This part holds together a floor toy shaped like a quadcopter: it carries two wheel axles, four propellers and their guards. Datum: toy centre at floor level, x right, y forward, z up.

- Axles: y ±33, z 16.5. On each, 13 mm gears sit between faces at x ±27.2 and ±38.6; their 4.7 mm journals run outward to ±41.7.
- Propeller shafts: upright, 2 mm, at (±35, ±33). Pinion hub 3.9 across, z 23.5 to 26; spring and 3 mm collar to z 30.6; propeller from z 38.4.
- Guards: base 52.2 across, seated at z 28; two screws on a 22.4 radius, one straight outboard, one 165° round by the inboard side nearest the toy's middle, bosses at z 29.6.
- Tyres: 33 across, x ±44.2 to ±53.7.
- Gearbox: sleeves 6.9 across, to x ±14. Its body stands up through the joint, to y ±41.4 and x 16.8.
- Lower cover: joins at z 16.5. At each corner a screw comes up through it at (±35, ±23.3), and it has a hole for a 2 mm peg at (±35, ±42.7). Two of its tubes, 6.6 across, stand up through the joint at (0, ±45). Body: sits at z 18 and keeps 26.3 mm from each propeller shaft.

A hand puts 50 N on one guard. Yearly need: 200,000.

Everything that must line up at a corner belongs in one piece, so axle bearing, propeller tower and guard seat are moulded together in ABS. Its housings end at z 16.5, the axles' height. Each bearing is then an open half that draws straight off the tool.

Each journal runs in a block 2.9 mm long. With 50 N on one guard the nearest block, 40 mm from the toy's middle, carries 50 × (35 + 40) / 80 = 47 N, which makes 47 / (4.7 × 2.9) = 3.4 MPa.

The tower guides the propeller drive at two places: 4.05 mm round the pinion's hub at the foot, and 2.15 mm round the shaft at the top. Between them is a 3.5 mm room for spring and collar.

The tyre stands up through the guard ring. The two spokes therefore run fore and aft, and two slim struts pass in front of and behind the tyre. A rim 0.8 mm high centres the guard.

The deck is only 1.5 mm thick and has a large opening for the gearbox. Two ribs, 8 mm deep, join front and rear along the waist.

The model, in build123d:

```python
"""Frame. The deck with four guard rings, and the upper halves of the axle tubes and gear housings."""

import math
from build123d import *

POD_X, POD_Y = 35, 33
AXLE_Z = 16.5
WALL, THIN_WALL = 1.4, 1.3
DRAFT = 1
RUN = 0.15
LAND, PIN_DRAFT = 1.5, 0.6  # a long moulded bore is true over this length and opens beyond it
CORNERS = {"front right": (1, 1), "front left": (-1, 1), "rear right": (1, -1), "rear left": (-1, -1)}
PILOT_D, CLEAR_D, BOSS_R, PILOT_DEPTH = 1.6, 2.3, 2.1, 5.4
WELL_R = 3.15
PEG_D = 2
PEG_L = 2.2
CAGE_Z = 28
CAGE_R = 26.1
LUG_ANGLES = (0, 165)
LUG_CIRCLE_R = 22.4
LUG_Z = 29.6
PROP_Z = 38.4
JOURNAL_D = 4.7
AXLE_ROOM_D = 3.7
GEAR_HUB_R = 1.95
BULKHEAD_X, BEARING_X, BEARING_W = (25.7, 27.2), 38.6, 7.4
COVER_EASE = 0.2
SHAFT_D = 2
SPRING_COLLAR_T = 0.6
SPRING_ROOM_D = 3.5
SPRING_L = 4
SHAFT_FLOAT = 0.3
PROP_PINION_TOP = 26


def polar(r, angle, about=(0, 0)):
    return (about[0] + r * math.cos(math.radians(angle)), about[1] + r * math.sin(math.radians(angle)))


def slope(angle):
    return math.tan(math.radians(angle))


SLEEVE_X = 14
SLEEVE_SEAT_R = 3.6
DECK_Z = 18
RING_R, RING_BORE_R, RING_Z, RIM_H, RIM_PLAY = 27.2, 23.7, 24.6, 0.8, 0.15
RING_GROOVE_R, RING_GROOVE_Z = (24.9, 26), 26.7
DECK_FLARE = 3
WAIST = [(23.8, -12.8), (24.1, -6.8), (24.7, -6.6), (25.6, 2), (25.6, 12.2)]  # with a step where a fin of the body above begins
DECK_OUTLINE = [(6.9, -60.4), (9.3, -56.6), (14.1, -42.6), (12.8, -38), (16.4, -29), (18, -18), *WAIST,
                (23, 15), (22.6, 22), (16.5, 29), (13.8, 38), (13.9, 42.5), (12.4, 56.4), (7.1, 56.4), (7, 51)]
DECK_OPENING = [(3.5, -48.4), (7, -41.8), (7, -24), (9, -20), (15, -13.8), (17.3, -3), (17.3, 3), (15, 13.8), (9, 20), (7, 24),
                (7, 41.8), (3.5, 48.4)]
WAIST_RIB = [(9.6, -28), (12, -20), (15.7, -13), (17.5, -3), (17.5, 3), (15.7, 13), (12, 20), (9.6, 28)]  # joins the front rings to the rear ones
WAIST_RIB_T, WAIST_RIB_H = 1.4, 8
DECK_SLOTS_AT, DECK_SLOT = [(20.3, 17.5), (18.6, 21.7)], (3.2, 2.2)
ARM_TUBE_R, ARM_BORE_R, ARM_X, COLLAR_R, COLLAR_X = 4, 2.65, 7, 4.8, 20
ARM_PIP_X, ARM_PIP_R, ARM_PIP_HOLE_D, ARM_PIP_Z = 14, 1.6, 1.3, (21.3, 22.2)
POD_R, POD_FLAT, POD_ROUND, POD_TOP_Z = 10, 6.5, 4.4, 25.9
TOWER = [(4.6, 25), (4.5, 27.2), (3.3, 27.2), (3.1, 30), (2.7, 30.4), (2.3, PROP_Z - 0.2)]
TOWER_FOOT_R, TOWER_FOOT_Z = 3, 24  # the boss in which the pinion's hub runs
POD_BOSS_Y, POD_BOSS_R, POD_BOSS_TOP = 9.7, 2.6, 23
SPOKE_R, SPOKE_W, SPOKE_H = 12.5, 3.3, 3.3
STRUT_ENDS, STRUT_W, STRUT_H = ((0.5, 16.6), (15.2, 19)), 1.7, 2.2
CUP_FLOOR_Z = 8
BODY_TOP = 53
NOSE_Y = 40.2
NOSE_R = 12.2


def both_sides(half):
    """A right-hand half outline, closed by its mirror image."""
    return [*half, *[(-x, y) for x, y in reversed(half) if x]]


def mitre(before, point, after):
    """The way that a corner moves when both its sides move one unit to the left."""
    a, b = (Vector(point) - Vector(before)).normalized(), (Vector(after) - Vector(point)).normalized()
    return Vector(-a.Y - b.Y, a.X + b.X) / (1 + a.dot(b))


def outline(points, inset=0.0, z=0.0, arcs=()):
    """A closed outline moved inward; the points numbered in arcs are the middles of arcs."""
    ring = list(zip(points[-1:] + points[:-1], points, points[1:] + points[:1]))
    way = math.copysign(1, sum(p[0] * q[1] - p[1] * q[0] for _, p, q in ring))
    moved = [Vector(*p, z) + mitre(o, p, q) * inset * way for o, p, q in ring]
    edges = []
    for k, point in enumerate(moved):
        after = (k + 1) % len(moved)
        if k in arcs:
            edges.append(Edge.make_three_point_arc(moved[k - 1], point, moved[after]))
        elif after not in arcs:
            edges.append(Edge.make_line(point, moved[after]))
    return Wire(edges)


def drafted(points, z0, z1, inset=0.0, draft=DRAFT, arcs=()):
    """A prism that narrows from z0 toward z1."""
    return Solid.make_loft([outline(points, inset, z0, arcs), outline(points, inset + abs(z1 - z0) * slope(draft), z1, arcs)], ruled=True)


def oblong(x0, x1, y0, y1):
    return [(x0, y0), (x1, y0), (x1, y1), (x0, y1)]


def post(at, r, z0, z1, draft=DRAFT):
    """A round boss or hole of radius r at z0, which narrows toward z1."""
    base = Plane((*at, z0), x_dir=(1, 0, 0), z_dir=(0, 0, z1 - z0))
    height = abs(z1 - z0)
    return Solid.make_cone(r, r - height * slope(draft), height, base) if draft else Solid.make_cylinder(r, height, base)


def bore(at, d, z0, z1):
    return post(at, d / 2, z0, z1, 0)


def long_bore(at, d, z0, z1):
    """A bore that is true from z0 over its land, and opens from there toward z1 to free the mould's pin."""
    land = z0 + math.copysign(LAND, z1 - z0)
    return bore(at, d, z0, land) + post(at, d / 2, land, z1, -PIN_DRAFT)


def pilot(at, mouth, way):
    """The hole for a tapping screw, which is true to size at half its depth."""
    return post(at, (PILOT_D + PILOT_DEPTH * slope(PIN_DRAFT)) / 2, mouth, mouth + way * PILOT_DEPTH, PIN_DRAFT)


def along_axle(y, r, x0, x1):
    return Solid.make_cylinder(r, x1 - x0, Plane((x0, y, AXLE_Z), x_dir=(0, 0, -1), z_dir=(1, 0, 0)))


def slab(z0, z1, reach=90):
    return Solid.make_box(2 * reach, 2 * reach, z1 - z0, Plane((-reach, -reach, z0)))


def turned(profile):
    """A solid of revolution about z from (radius, z) corners."""
    with BuildPart() as part:
        with BuildSketch(Plane.XZ):
            with BuildLine():
                Polyline(*profile, close=True)
            make_face()
        revolve(axis=Axis.Z)
    return part.part


def beyond(origin, normal, size=160):
    """All that lies on the far side of a plane."""
    plane = Plane(origin, z_dir=normal)
    return Solid.make_box(size, size, size / 2, plane.shift_origin(plane.from_local_coords((-size / 2, -size / 2, 0))))


def pods():
    return [(sx * POD_X, sy * POD_Y) for sx, sy in CORNERS.values()]


def deck(z0, z1, inset=0.0, draft=-DECK_FLARE):
    """The deck's outline, true at the top of the deck."""
    points = [*DECK_OUTLINE, (0, NOSE_Y + NOSE_R), *[(-x, y) for x, y in reversed(DECK_OUTLINE)]]
    return drafted(points, z0, z1, inset + (z0 - DECK_Z) * slope(draft), draft, arcs=(1, len(DECK_OUTLINE), len(points) - 2))


def pod_shell(top, depth=0.0):
    """The gear housing under a propeller, or the room in it; its flat side faces the wheel."""
    way = 1 if top else -1
    rim, end = AXLE_Z - way * bool(depth), (POD_TOP_Z if top else CUP_FLOOR_Z) - way * depth
    with BuildPart() as part:
        add(post((0, 0), POD_R - depth, rim, end, 2 * DRAFT))
        fillet(part.edges().group_by(Axis.Z)[-1 if top else 0], POD_ROUND - depth)
        add(beyond((POD_FLAT - depth, 0, AXLE_Z), (1, 0, way * slope(DRAFT))), mode=Mode.SUBTRACT)
    return part.part.moved(Location((POD_X, 0, 0)))


def dish_z(r):
    """The underside of the spokes, which climb from the housing to the ring."""
    return AXLE_Z + (RING_Z - AXLE_Z) * min(max((r - SPOKE_R) / (RING_BORE_R - SPOKE_R), 0), 1)


def bar(start, end, width, height):
    """A spoke or strut with a ridged top, between two points of the dish."""
    across = Vector(start[1] - end[1], end[0] - start[0], 0).normalized()
    section = [(-0.5, 0), (0.5, 0), (0.5, 0.6), (0.25, 1), (-0.25, 1), (-0.5, 0.6)]
    first, last = [Vector(*p, dish_z(math.hypot(*p))) for p in (start, end)]
    face = Face(Wire.make_polygon([first + across * u * width + Vector(0, 0, v * height) for u, v in section]))
    return Solid.extrude(face, last - first)


def cage_screws_at(side):
    """The two screws of a right-hand cage; side is 1 in front and -1 behind."""
    return [polar(LUG_CIRCLE_R, -side * angle, (POD_X, side * POD_Y)) for angle in LUG_ANGLES]


def frame_corner(side):
    """Ring, spokes, housing, tower and axle tube of one right-hand pod."""
    y = side * POD_Y
    centre = Location((POD_X, y, 0))
    lean, rim = slope(DRAFT), CAGE_R + RIM_PLAY
    low = AXLE_Z + 0.5
    with BuildPart() as under_span:
        add(slab(AXLE_Z, RING_Z))
        add(deck(AXLE_Z - 1, BODY_TOP), mode=Mode.SUBTRACT)
    with BuildPart() as in_body:
        add(deck(AXLE_Z - 1, CAGE_Z + 3, -RIM_PLAY))
        add(post((POD_X, y), CAGE_R + 0.05, AXLE_Z - 2, CAGE_Z + 4, PIN_DRAFT), mode=Mode.SUBTRACT)
    with BuildPart() as groove:
        add(turned([(RING_GROOVE_R[0], RING_Z), (RING_GROOVE_R[1], RING_Z), (RING_GROOVE_R[1] - 0.04, RING_GROOVE_Z),
                    (RING_GROOVE_R[0] + 0.04, RING_GROOVE_Z)]).moved(centre))
        add(deck(RING_Z - 1, CAGE_Z, -WALL), mode=Mode.SUBTRACT)
    with BuildPart() as part:
        add(turned([(RING_BORE_R - (RING_Z - low) * lean, low), (RING_R + (RING_Z - low) * lean, low),
                    (RING_R - (CAGE_Z + RIM_H - RING_Z) * lean, CAGE_Z + RIM_H), (rim + 0.02, CAGE_Z + RIM_H), (rim, CAGE_Z),
                    (RING_BORE_R + (CAGE_Z - RING_Z) * lean, CAGE_Z)]).moved(centre))
        add([under_span.part, in_body.part], mode=Mode.SUBTRACT)
        add([pod_shell(True).moved(Location((0, y, 0))), turned([(0, TOWER[0][1]), *TOWER, (0, TOWER[-1][1])]).moved(centre)])
        add([along_axle(y, ARM_TUBE_R, COLLAR_X, POD_X - POD_FLAT), along_axle(y, COLLAR_R, ARM_X - 1, COLLAR_X)])
        add(slab(0, AXLE_Z), mode=Mode.SUBTRACT)
        add(post((ARM_PIP_X, y), ARM_PIP_R, AXLE_Z + 3, ARM_PIP_Z[1]))
        add(bore((ARM_PIP_X, y), ARM_PIP_HOLE_D, ARM_PIP_Z[0] + 0.1, ARM_PIP_Z[1]), mode=Mode.SUBTRACT)
        for way in (1, -1):
            add(post((POD_X, y + way * POD_BOSS_Y), POD_BOSS_R, AXLE_Z, POD_BOSS_TOP))
            add(bar((0, way * (SPOKE_R - 1)), (0, way * (RING_BORE_R + 0.8)), SPOKE_W, SPOKE_H).moved(centre))
            add(bar(*[(u, way * v) for u, v in STRUT_ENDS], STRUT_W, STRUT_H).moved(centre))
        outer, inner = cage_screws_at(side)
        add([post(outer, BOSS_R, LUG_Z, RING_Z, -DRAFT), post(inner, BOSS_R, LUG_Z, low, -DRAFT)])
        add(groove.part, mode=Mode.SUBTRACT)
    return part.part


def pod_room(top, y):
    """The room in a housing and its axle tube, less the bosses, the wheel's bearing block and the bulkhead behind the crown gear."""
    r, z0, z1 = (POD_BOSS_R, AXLE_Z - 2, POD_TOP_Z) if top else (WELL_R, AXLE_Z + 2, CUP_FLOOR_Z)
    ease = 0 if top else COVER_EASE
    blocks = [oblong(BEARING_X + ease, POD_X + POD_R, y - BEARING_W / 2, y + BEARING_W / 2), oblong(POD_X - POD_R, BULKHEAD_X[1] - ease, y - POD_R, y + POD_R)]
    with BuildPart() as part:
        add(pod_shell(top, THIN_WALL).moved(Location((0, y, 0))))
        add([post((POD_X, y + way * POD_BOSS_Y), r - 0.1, z0, z1, -DRAFT) for way in (1, -1)], mode=Mode.SUBTRACT)
        add([drafted(points, z0, z1, 2 * slope(PIN_DRAFT), -PIN_DRAFT) for points in blocks], mode=Mode.SUBTRACT)
        if top:
            add(post((POD_X, y), TOWER_FOOT_R, TOWER_FOOT_Z, POD_TOP_Z, -DRAFT), mode=Mode.SUBTRACT)
        add([along_axle(y, SLEEVE_SEAT_R, ARM_X - 2, SLEEVE_X + 0.4), along_axle(y, ARM_BORE_R, SLEEVE_X, BULKHEAD_X[0]),
             along_axle(y, AXLE_ROOM_D / 2, SLEEVE_X, POD_X), along_axle(y, (JOURNAL_D + RUN) / 2 + ease, POD_X, POD_X + POD_R)])
    return part.part


def tower_bore(at):
    """From below: the bearing of the pinion's hub, the room for spring and collar, and the shaft's bearing."""
    step, ceiling = PROP_PINION_TOP + SHAFT_FLOAT + 0.2, PROP_PINION_TOP + SPRING_L + SPRING_COLLAR_T + SHAFT_FLOAT
    return [bore(at, 2 * GEAR_HUB_R + RUN, TOWER_FOOT_Z, step), post(at, SPRING_ROOM_D / 2, step, ceiling, PIN_DRAFT),
            long_bore(at, SHAFT_D + RUN, TOWER[-1][1], ceiling)]


with BuildPart() as part:
    add([frame_corner(1), frame_corner(-1)])
    add(drafted([*WAIST_RIB, *[(x + WAIST_RIB_T, y) for x, y in reversed(WAIST_RIB)]], AXLE_Z, AXLE_Z - WAIST_RIB_H))
    mirror(about=Plane.YZ)
    add(deck(AXLE_Z, DECK_Z, draft=0))
    add(drafted(both_sides(DECK_OPENING), AXLE_Z - 1, RING_Z, draft=-DRAFT), mode=Mode.SUBTRACT)
    with BuildPart(mode=Mode.PRIVATE) as holes:
        with BuildSketch(Plane.XY.offset(AXLE_Z)):
            with Locations(*DECK_SLOTS_AT):
                SlotOverall(*DECK_SLOT)
        extrude(amount=DECK_Z - AXLE_Z)
        for side in (1, -1):
            y = side * POD_Y
            add([pod_room(True, y), *tower_bore((POD_X, y))])
            add(post((POD_X, y + side * POD_BOSS_Y), PILOT_D / 2, DECK_Z, POD_TOP_Z, -DRAFT))
            add(pilot((POD_X, y - side * POD_BOSS_Y), AXLE_Z, 1))
            add([pilot(at, LUG_Z, -1) for at in cage_screws_at(side)])
            add(post(cage_screws_at(side)[1], CLEAR_D / 2, AXLE_Z, LUG_Z - PILOT_DEPTH))
    add([holes.part, holes.part.mirror(Plane.YZ)], mode=Mode.SUBTRACT)
    for x, y in pods():
        add(turned([(0, AXLE_Z), (PEG_D / 2, AXLE_Z), (PEG_D / 2, AXLE_Z - PEG_L + 0.4), (PEG_D / 2 - 0.3, AXLE_Z - PEG_L),
                    (0, AXLE_Z - PEG_L)]).moved(Location((x, y + math.copysign(POD_BOSS_Y, y), 0))))

result = part.part
```
